Joins a prosthetic foot's spring plate to its ankle pivot. Datum: pivot centre; x forward, y along the pin, z up.

- **Bearing:** 22 mm across, 7 mm wide, central; 3.5 kN upward.
- **Elastic bushings, one each side:** spigot 23.2 mm, from y = 4.5 to 6.5; flange 25.7 mm, out to y = 11.3, needs a rim to swell against.
- **Upper housing:** 42 mm wide. Cheeks of 12.5 mm radius beyond y = ±12.5; underside at z = -4.4 in front. Moves 15° toe-down, 4° toe-up, 5° sideways, and twists 3° each way.
- **Rear bumper:** x = -27.5, foot 18 mm across at z = -20.5, swells to 22 mm; 2.4 kN.
- **Front bumper:** x = 19 to 41.5, 30 mm wide behind, 12 mm nose radius; base z = -19; 4.8 kN.
- **Plate with shim:** crown radius 60.5 mm, peak z = -19.5, straight from 15° ahead; bends up against the housing under load.
- **Two M6 screws from below:** x = ±11.25, tips at z = -12.5.
- Wet use; 600 a year.

I mill it from 7075-T6 billet and anodise it. At 600 a year a casting tool doesn't pay, and cast aluminium is weaker.

A lug 18 mm wide and 14.5 mm in radius holds the bearing, pressed 0.02 mm tight against a 1 mm shoulder. Beside the bore about 104 mm² of metal carries the 3.5 kN, only 34 MPa. Cups 26 mm across and 2.5 mm deep give the bushing flanges their rim.

Scallops of 15 mm radius leave 2.5 mm round the cheeks. The deck at z = -8.5 leaves 4.1 mm under the nose, of which toe-up and tilt together use all but 0.3 mm.

Each bumper stands in a seat 1.5 mm deep, with a wider pocket above for swelling.

Underneath, the crown runs into 12 mm of straight and then a 400 mm radius that ends 34 mm ahead, so the bending plate rolls onto it instead of meeting an edge. Threads run 3 mm past the screw tips.

The part in CadQuery (millimetres):

```python
"""Lower housing."""

import math
import cadquery as cq

LEAD_IN, SEAT_LEAD = 0.5, 0.3
ARCH_Z, ARCH_R = -20, 60  # crown of the plate's top face, under the pivot
ARCH_FRONT, ARCH_REAR = 15, 20  # degrees of the crown that lie ahead of and behind the pivot
PLATE_SCREW_SPAN, PLATE_SCREW_D, PLATE_SCREW_PITCH, PLATE_SCREW_L = 22.5, 6, 1, 22
PLATE_CORE_D = 5
SHIM_T = 0.5
SPREADER_Z = -34.5  # underside of the load spreader below the plate, where the screws' heads sit flush
TAP_LEAD = 3  # pitches that a tap goes past its screw's tip
PLATE_TAP_Z = SPREADER_Z + PLATE_SCREW_L + TAP_LEAD * PLATE_SCREW_PITCH
PLATE_DRILL_Z = PLATE_TAP_Z + 1.5
HALF_W, FLAT_X = 21, 8
NOSE_X, NOSE_R = 45, 15.5
TAIL_X, TAIL_R = -40.5, 13
DECK_Z, LIP_Z, LIP_END_X = -8.5, -7.5, 32
SCALLOP_R, LIP_FRONT_R, LIP_REAR_R = 15, 5, 2
FLAT_SEAT_L = 12  # straight ahead of the crown
ROCKER_FRONT_R, ROCKER_REAR_R, ROCKER_TURN = 400, 200, 1  # flat rockers, on which the bending plate rolls toward its load
CURL_R, NOSE_RISE, TAIL_RISE, KEEL_EDGE_R = 10, 15, 2, 2.5
LUG_R, LUG_HALF, LUG_ROOT_R = 14.5, 9, 2.7
BEARING_D = 22
BEARING_W = 7
BEARING_GRIP, SHOULDER_D, SHOULDER_W = 0.02, 19.5, 1
BUSH_D = 23
BUSH_CUP_D, BUSH_CUP_H = 26, 2.5  # the thick flange swells against this cup in the lug, and stiffens into the stop for roll and twist
BUSH_SEAT_Y = BEARING_W / 2 + SHOULDER_W
BUSH_CUP_Y = LUG_HALF - BUSH_CUP_H
BUMPER_X = -27.5
BUMPER_FOOT_D = 18
WELL_D, WELL_Z, WELL_FLARE = 22, -20.5, 0.8  # the rear bumper's pocket
PAD_WALL = 3.5
PAD_REAR_X = 19
PAD_HALF = 15
PAD_R = 4.5
PAD_ROOM, POCKET_Z = 1, -19  # the front bumper's pocket is wider by this room to swell
SEAT_H, SEAT_PLAY, PAD_GRIP = 1.5, 0.1, 0.1  # a low seat in each pocket's floor centres its bumper, which lifts out by hand


def sin(a):
    return math.sin(math.radians(a))


def cos(a):
    return math.cos(math.radians(a))


def tan(a):
    return math.tan(math.radians(a))


NEAR_SIDE = "XZ"  # its normal points to -y


def on_arch(angle, above=0.0):
    """A point (x, z) on the plate's crown, or a little above or below it."""
    return (ARCH_R + above) * sin(angle), ARCH_Z - ARCH_R + (ARCH_R + above) * cos(angle)


def on_land(above, along):
    """A point (x, z) on the straight land ahead of the crown."""
    x, z = on_arch(ARCH_FRONT, above)
    return x + along * cos(ARCH_FRONT), z - along * sin(ARCH_FRONT)


def turned(*profile):
    """A solid of revolution about z through the points (radius, z)."""
    return cq.Workplane("XZ").polyline(profile).close().revolve(360, (0, 0, 0), (0, 1, 0))


def drill_point(d):
    return d / 2 / tan(70)


def housing_joint(tip, r):
    """The point (x, y) where a cheek's long arc runs into the round end."""
    angle = 2 * math.degrees(math.atan2(HALF_W - r, tip - r - FLAT_X))
    return tip - r + r * sin(angle), r * cos(angle)


def housing_outline(plane):
    """Flat cheeks that run through long arcs into a round nose and a round tail."""
    nose_x, nose_y = housing_joint(NOSE_X, NOSE_R)
    tail_x, tail_y = housing_joint(-TAIL_X, TAIL_R)
    return (
        plane.moveTo(-FLAT_X, HALF_W)
        .lineTo(FLAT_X, HALF_W)
        .tangentArcPoint((nose_x, nose_y), relative=False)
        .threePointArc((NOSE_X, 0), (nose_x, -nose_y))
        .tangentArcPoint((FLAT_X, -HALF_W), relative=False)
        .lineTo(-FLAT_X, -HALF_W)
        .tangentArcPoint((-tail_x, -tail_y), relative=False)
        .threePointArc((TAIL_X, 0), (-tail_x, tail_y))
        .tangentArcPoint((-FLAT_X, HALF_W), relative=False)
        .close()
    )


def pad_outline(grow=0.0):
    """The front bumper from above: it follows the nose and is cut off square behind."""
    r = NOSE_R - PAD_WALL
    centre, reach = NOSE_X - NOSE_R, NOSE_X - NOSE_R - PAD_REAR_X
    angle = math.degrees(math.atan2(PAD_HALF, -reach) - math.acos(r / math.hypot(PAD_HALF, reach)))
    x, y = centre + (r + grow) * cos(angle), (r + grow) * sin(angle)
    rear = PAD_REAR_X - grow
    half = y + (x - rear) / tan(angle)
    return (
        cq.Sketch()
        .segment((x, y), (rear, half))
        .segment((rear, -half))
        .segment((x, -y))
        .arc((centre + r + grow, 0), (x, y))
        .assemble()
        .vertices("<X")
        .fillet(PAD_R + grow)
        .reset()
    )


def seat_end(start, fall, rocker_r, rise, tip):
    """The points (x, z) at the end of a flat rocker, at the end of the curl that it runs into, and beyond the tip."""
    way = math.copysign(1, tip)
    (x, z), angle = start, -fall
    points = []
    for r, turn in ((rocker_r, ROCKER_TURN), (CURL_R, fall + rise - ROCKER_TURN)):
        chord = 2 * r * sin(turn / 2)
        x, z = x + way * chord * cos(angle + turn / 2), z + chord * sin(angle + turn / 2)
        angle += turn
        points.append((x, z))
    length = abs(tip - x) + 5
    points.append((x + way * length * cos(angle), z + length * sin(angle)))
    return points


def seat_line(plane):
    """The lower housing's underside from the side: the plate's crown and land, and at each end a flat rocker that runs into a curl."""
    crown_rear, crown_top, crown_front = [on_arch(a, SHIM_T) for a in (-ARCH_REAR, 0, ARCH_FRONT)]
    land = on_land(SHIM_T, FLAT_SEAT_L)
    rear_rocker, rear_curl, rear = seat_end(crown_rear, ARCH_REAR, ROCKER_REAR_R, TAIL_RISE, TAIL_X)
    front_rocker, front_curl, front = seat_end(land, ARCH_FRONT, ROCKER_FRONT_R, NOSE_RISE, NOSE_X)
    line = (
        plane.moveTo(*rear)
        .lineTo(*rear_curl)
        .tangentArcPoint(rear_rocker, relative=False)
        .tangentArcPoint(crown_rear, relative=False)
        .threePointArc(crown_top, crown_front)
        .lineTo(*land)
        .tangentArcPoint(front_rocker, relative=False)
        .tangentArcPoint(front_curl, relative=False)
        .lineTo(*front)
    )
    return line, rear[0], front[0]


def deck_section(scalloped, half_w):
    """The lower housing from the side, through a scallop or through the lug, extruded to half_w on both sides."""
    line, rear_x, front_x = seat_line(cq.Workplane(NEAR_SIDE, origin=(0, half_w, 0)))
    r, lip_x = SCALLOP_R if scalloped else LUG_R, math.sqrt(SCALLOP_R**2 - LIP_Z**2)
    line = line.lineTo(front_x, DECK_Z).lineTo(LIP_END_X, DECK_Z)
    if scalloped:
        a, b = (-math.sqrt(r**2 - DECK_Z**2), DECK_Z), (lip_x, LIP_Z)
        line = line.lineTo(*b).threePointArc((0, -r), a)
    else:
        a, b = (-r, DECK_Z), (r, LIP_Z + (DECK_Z - LIP_Z) * (r - lip_x) / (LIP_END_X - lip_x))
        line = line.lineTo(*b).lineTo(r, 0).threePointArc((0, r), (-r, 0)).lineTo(*a)
    section = line.lineTo(rear_x, DECK_Z).close().extrude(2 * half_w)
    for (x, z), lip in ((a, LIP_REAR_R), (b, LIP_FRONT_R)):
        corner = cq.selectors.NearestToPointSelector((x, 0, z))
        section = section.edges(corner).fillet(lip if scalloped else LUG_ROOT_R)
    return section


def lower_skin():
    outline = housing_outline(cq.Workplane("XY", origin=(0, 0, -40))).extrude(80)
    return (
        deck_section(True, HALF_W + 1)
        .union(deck_section(False, LUG_HALF))
        .intersect(outline)
        .edges("not |Y")
        .filter(lambda edge: edge.BoundingBox().zmax < ARCH_Z + 1)
        .fillet(KEEL_EDGE_R)
    )


def make_lower_housing():
    housing = lower_skin()

    # Lug: the bearing goes in from the near side against a shoulder, and a bushing lies in a cup on each side of it
    bush, cup, seat, shoulder, y = BUSH_D / 2, BUSH_CUP_D / 2, (BEARING_D - BEARING_GRIP) / 2, SHOULDER_D / 2, BUSH_SEAT_Y
    bush_cup = turned((0, y), (bush, y), (bush, BUSH_CUP_Y - SEAT_LEAD), (bush + SEAT_LEAD, BUSH_CUP_Y), (cup, BUSH_CUP_Y),
                      (cup, LUG_HALF - LEAD_IN), (cup + LEAD_IN, LUG_HALF), (0, LUG_HALF))
    for angle in (90, -90):
        housing = housing.cut(bush_cup.rotate((0, 0, 0), (1, 0, 0), angle))
    bearing = turned((0, -y), (shoulder, -y), (shoulder, -BEARING_W / 2), (seat, -BEARING_W / 2), (seat, y - SEAT_LEAD),
                     (seat + SEAT_LEAD, y), (0, y))
    housing = housing.cut(bearing.rotate((0, 0, 0), (1, 0, 0), 90))

    # Rear bumper's pocket and seat
    r, seat, step = WELL_D / 2, BUMPER_FOOT_D / 2 + SEAT_PLAY, WELL_Z + SEAT_H
    well = turned((0, WELL_Z), (seat, WELL_Z), (seat, step - SEAT_LEAD), (seat + SEAT_LEAD, step), (r, step), (r, DECK_Z - LEAD_IN),
                  (r + WELL_FLARE, DECK_Z - LEAD_IN + WELL_FLARE), (r + WELL_FLARE, 0), (0, 0))
    housing = housing.cut(well.translate((BUMPER_X, 0, 0)))

    # Front bumper's pocket, whose rounded floor leads into the seat
    pocket = (
        cq.Workplane("XY", origin=(0, 0, POCKET_Z + SEAT_H))
        .placeSketch(pad_outline(PAD_ROOM))
        .extrude(DECK_Z - LEAD_IN - POCKET_Z - SEAT_H)
        .faces("<Z")
        .edges()
        .fillet(PAD_ROOM)
    )
    flare = (
        cq.Workplane("XY", origin=(0, 0, DECK_Z - LEAD_IN))
        .placeSketch(pad_outline(PAD_ROOM))
        .extrude(LIP_Z - DECK_Z + 2 * LEAD_IN, taper=-45)
    )
    pad_seat = cq.Workplane("XY", origin=(0, 0, POCKET_Z)).placeSketch(pad_outline(-PAD_GRIP)).extrude(SEAT_H)
    housing = housing.cut(pocket).cut(flare).cut(pad_seat)

    # Tapped holes for the plate screws
    r, core = PLATE_SCREW_D / 2, PLATE_CORE_D / 2
    hole = turned((0, SPREADER_Z), (r, SPREADER_Z), (r, PLATE_TAP_Z), (core, PLATE_TAP_Z), (core, PLATE_DRILL_Z),
                  (0, PLATE_DRILL_Z + drill_point(2 * core)))
    for x in (-PLATE_SCREW_SPAN / 2, PLATE_SCREW_SPAN / 2):
        housing = housing.cut(hole.translate((x, 0, 0)))
    return housing


result = make_lower_housing()
```
